A motor drive board sits under the cap of a robot joint. This part carries it and leads its heat into the housing. The datum is the joint's axis, with angles from x.

- Housing: two ledges, at least 22 mm wide, with M3 threads at radius 60 mm, at 120° and 300°. Behind them a wall stands at radius 65 mm. Elsewhere keep within radius 55.5 mm, clear of the cap's bosses.
- Board: underside 5 mm above the ledges, on M3 standoffs at (21, 45), (−43, 25), (−31, −38) and (31, −38). Its transistors, 22 A a phase, lie over a soft pad of 38 × 17 mm at (0, −25).
- Leads 20 mm wide pass beyond y = 43 and y = −43.
- Wire bundles pass on the axis and at 48 mm out along 30°, 7.5 mm to its left. Both sit in slit grommets for 12 mm holes in sheet up to 2 mm.
- 600 a year.

The grommets allow 2 mm of sheet, and I use all of it, because heat has to travel sideways to the ledges. 5052-H32 conducts well and is soft enough for pressed-in standoffs. The shape is flat, so a laser cuts it complete, and tumbling takes off the burrs.

The disc has a radius of 55.25 mm, just inside the bosses. Two ears 20 mm wide reach out to 63.5 mm and lie on the ledges with thermal paste; each has a 3.4 mm hole. They are the main way out for the heat, so they nearly fill a 22 mm ledge. The area under the transistor pad stays whole.

Notches 20 mm wide let the leads up on both sides. The outer grommet's hole is a slot open to the rim, so the plate can go in past wires that are already laid. A second slot is cut as its mirror image about the 30° line. The four standoff holes are 4.2 mm.

The part in build123d (millimetres):

```python
"""Heat plate shoulder. Its ears lie on the housing's ledges, with thermal paste."""

import math
from dataclasses import dataclass
from build123d import *

GAP = 1  # between housings that turn on each other
CLEARANCE = {3: 3.4, 4: 4.5, 5: 5.5, 6: 6.6, 8: 9}


@dataclass(frozen=True)
class Ball:
    """A sealed ball bearing, drawn as two rings."""
    name: str
    bore: float
    d: float
    w: float
    split: float


@dataclass(frozen=True)
class Core:
    """Motor bearings, guide tube, brake and encoders, which drives of two sizes can share"""
    name: str
    ball: Ball
    seal_d: float
    seal_w: float
    shaft_bore: float
    tube_ball: Ball
    tube_seal_d: float
    hub_seat: float
    hub_d: float
    clip: tuple  # DIN 471: groove, thickness, width, lug
    hub_flats: float  # across the two that drive the pressure ring
    code: tuple  # encoder disc: bore, outside, pole pitch
    star_r: float
    post_r: float
    reader_hole: float
    reader_at: tuple
    grommet: tuple  # the bore that grips the bus, the seat, and the bore that only guides it

    journal = property(lambda c: c.ball.bore)
    tube_d = property(lambda c: c.tube_ball.bore)
    tube_bore = property(lambda c: c.tube_d - 2 * TUBE_WALL)
    pin_r = property(lambda c: c.star_r + PIN_STEM / 2 + 0.5)


ARM_CORE = Core("arm", Ball("6805", 25, 37, 7, 28.8), seal_d=32, seal_w=4, shaft_bore=20, tube_ball=Ball("6702", 15, 21, 4, 16.8), tube_seal_d=21,
                hub_seat=32, hub_d=40, clip=(30.3, 1.5, 3.6, 5.2), hub_flats=30, code=(19, 34, 1.5),
                star_r=25, post_r=31, reader_hole=18, reader_at=(20, -15), grommet=(4.5, 12, 10))


@dataclass(frozen=True)
class Deck:
    """A drive board on its heat plate. The motor's leads come up at -y, those of encoder and brake at +y, the bus at the angle `turn`"""
    name: str
    turn: float
    board_r: float
    board_w: float  # across the flats that clear the cap's bosses
    mounts: tuple
    notch: tuple  # for leads: distance from the axis, width
    bus_notch: tuple
    pad: tuple  # under the bridge: width, length, y
    sockets: tuple  # x and y of the board's sockets, J1 onward
    arch: float  # how high the bus wires loop over the plate
    loop: tuple = ()  # the post that holds the service loop: which mount, how high
    pegs: tuple = ()  # holes for the locating pegs of sockets


SHOULDER_DECK = Deck("shoulder", 30, 54.5, 109, mounts=((21, 45), (-43, 25), (-31, -38), (31, -38)), notch=(43, 20), bus_notch=(44, 23), pad=(38, 17, -25),
                     sockets=((23, -3), (20, 17), (0, -12), (-5, 35), (6, 35), (37, 0), (17, 31)), arch=33, loop=(2, 14))


@dataclass(frozen=True)
class Drive:
    """A joint's cartridge. z runs from the housing's mouth inward; the output flange stands out below z = 0"""
    size: int
    core: Core
    deck: Deck
    socket: float
    spigot: float
    throat: float
    lock: tuple  # radial screws: thread, length
    lock_angles: tuple
    clock: float  # first of the six axial screws
    dish: float
    web: float
    face: tuple  # axial screws into the flange: circle, thread, length
    dowel: tuple  # on the same circle: diameter, length
    ring: float
    ring_screws: tuple  # circle, count, thread
    seal: tuple  # bore, outside, width
    roller: tuple  # crossed roller bearing: bore, outside, width
    stop_d: float
    disc: tuple  # diameter, thickness
    disc_nip: float  # how far the screws draw the disc down before its hub seats on the flange
    nose: float
    boss: tuple  # flexspline's boss: diameter, thickness
    boss_screws: tuple  # circle, count, thread, length
    cup: tuple  # diameter, length
    spline: tuple  # circular spline: outside, pilot, width
    wave_w: float
    ties: tuple  # tie bolts: circle, count, thread, length
    can_d: float
    stator: tuple  # outside, bore, stack, rear and front end winding
    rotor_bore: float
    lead_r: float
    spring: tuple  # the brake's wave spring: thickness, free height, newtons as fitted
    rated: float
    peak: float
    motor_nm: float
    winding: tuple  # N m/A, and ohms when hot and mH between two leads
    grams: tuple  # gear set, crossed roller bearing, motor
    overhang: float = 0  # of the rotor's magnets, over the shaft's collar

    roller_end = property(lambda s: s.ring + s.roller[2])
    cup_start = property(lambda s: s.roller_end + s.disc[1])
    gear_end = property(lambda s: s.cup_start + s.cup[1])
    case_end = property(lambda s: s.gear_end - s.spline[2])
    front_ball = property(lambda s: s.gear_end + PILOT + SEAL_STOP + SHAFT_SEAL_W + 0.3)
    rotor_stop = property(lambda s: s.front_ball + s.core.ball.w + 2)
    stack_start = property(lambda s: s.rotor_stop - s.overhang)
    winding_end = property(lambda s: s.stack_start + s.stator[2] + s.stator[3])
    can_end = property(lambda s: s.winding_end + 1 + CARRIER_PILOT)
    back = property(lambda s: s.can_end + CARRIER)
    rear_ball = property(lambda s: s.back - LIP - WAVE_SPRING - s.core.ball.w)
    lock_z = property(lambda s: (s.ring + s.spigot) / 2)
    flange_face = property(lambda s: -GAP - s.spigot)
    wave_start = property(lambda s: s.gear_end - s.wave_w - WAVE_HUB)
    rib_r = property(lambda s: s.throat / 2 + 3.5)  # the screws in the housing's ribs
    tube_end = property(lambda s: s.back + OUTPUT_CODE_Z + CODE_HUB - LINER)
    amps = property(lambda s: round(s.motor_nm / s.winding[0], 1))


PILOT, SEAL_STOP, LIP, SHAFT_SEAL_W, WAVE_SPRING = 1.9, 0.8, 1, 4, 1
WAVE_HUB = 1.5
CARRIER = 4
CARRIER_PILOT = 2
TUBE_WALL, LINER = 1, 0.3
READER_Z = 15
READER_T = 1
CODE_GAP = 1.3
CODE_HUB = 4.2
OUTPUT_CODE_Z = READER_Z + READER_T + CODE_GAP
PIN_STEM = 4
DECK_Z = 24
PLATE_T = 2
EAR_RIM = 3.5
CLINCH_D = 4.2
GROMMET_LIP = 1.5
LARGE = Drive(32, ARM_CORE, SHOULDER_DECK, socket=118, spigot=15, throat=113, lock=(5, 12), lock_angles=(30, 60, 90, 120, 150, 210, 240, 270, 300, 330), clock=15,
              dish=88, web=6, face=(100, 6, 16), dowel=(6, 12), ring=5, ring_screws=(108, 12, 4), seal=(80, 90, 4), roller=(70, 100, 13), stop_d=88, disc=(80, 4), disc_nip=0.07, nose=28,
              boss=(54, 4), boss_screws=(42, 10, 6, 20), cup=(82, 42), spline=(110, 90, 20), wave_w=12, ties=(102, 12, 4, 80), can_d=110,
              stator=(94, 60, 20, 6, 6), rotor_bore=28, lead_r=39, spring=(0.6, 3, 170), rated=165, peak=250, motor_nm=2.1, winding=(0.095, 0.13, 0.15), grams=(890, 350, 900))


@dataclass(frozen=True)
class Dome:
    """A cap; its origin is the middle of its slanted rim."""
    name: str
    d: float
    high: float
    corner: float
    wall: float
    slant: float
    seat: float  # the screw bosses' ends, under the top
    screws: tuple  # their angle from the branch, and their length


@dataclass(frozen=True)
class Tee:
    """A housing: the barrel along z from its face at z = 0, the branch along x."""
    name: str
    drive: Drive
    cap: Dome
    d: float
    bore: float
    branch_d: float
    h: float  # face to the branch's axis
    b: float  # barrel's axis to the branch's face
    cap_z: float
    ledge_w: float  # the two ribs that carry the heat plate
    ear_w: float  # the plate's ears on them
    lap: float = 5  # how far the barrel reaches into the cap
    mouth: float = 0  # where the barrel's socket begins

    ledge_z = property(lambda t: t.mouth + t.drive.back + DECK_Z)
    post_z = property(lambda t: t.cap_z + t.cap.high - t.cap.seat)


CAP_BOSS = 8.5
SHOULDER = Tee("Shoulder", LARGE, Dome("Shoulder", 136, 76, 40, 3, 21, 48, (32, 30)), 128, 120, 126, h=73, b=77, cap_z=114, ledge_w=22, ear_w=20)


def polar(radius, angle, z=0):
    return (radius * math.cos(math.radians(angle)), radius * math.sin(math.radians(angle)), z)


def circle_of(diameter, count, z, first=0):
    return [polar(diameter / 2, first + 360 * k / count, z) for k in range(count)]


def mount_places(d, z):
    return [(x, y, z) for x, y in d.mounts]


def ear_places(s, z, turn=0):
    return circle_of(2 * s.rib_r, 2, z, 90 + turn)


def grommet_place(s, side, z=0):
    """In the heat plate's middle (side 0), or at its rim, left or right."""
    seat = s.core.grommet[1]
    return point(Rot(0, 0, s.deck.turn), (abs(side) * (s.deck.bus_notch[0] + seat / 2 - 2), side * (seat / 2 + GROMMET_LIP), z))


def point(frame, p):
    return tuple((frame * Pos(*p)).position)


def notches(notch, *angles):
    with BuildSketch() as cuts:
        with Locations([Rot(0, 0, a) * Pos(notch[0], 0) for a in angles]):
            RectangleRounded(*notch, 2, align=(Align.MIN, Align.CENTER))
    return cuts.sketch


t = SHOULDER

s, d, seat = t.drive, t.drive.deck, t.drive.core.grommet[1]
with BuildPart() as plate:
    with BuildSketch():
        Rectangle(t.ear_w, 2 * t.d, rotation=d.turn)
        Circle(s.rib_r + EAR_RIM, mode=Mode.INTERSECT)
        Circle(s.rib_r - CAP_BOSS / 2 - 0.5)
        add(notches(d.notch, 90, 270), mode=Mode.SUBTRACT)
        with Locations([Pos(grommet_place(s, side)) * Rot(0, 0, d.turn) * Pos(seat, 0) for side in (1, -1)]):
            SlotCenterToCenter(2 * seat, seat, mode=Mode.SUBTRACT)
        Circle(seat / 2, mode=Mode.SUBTRACT)
    extrude(amount=PLATE_T)
    with Locations(mount_places(d, PLATE_T)):
        Hole(CLINCH_D / 2)
    with Locations(ear_places(s, PLATE_T, d.turn)):
        Hole(CLEARANCE[3] / 2)

result = plate.part
```
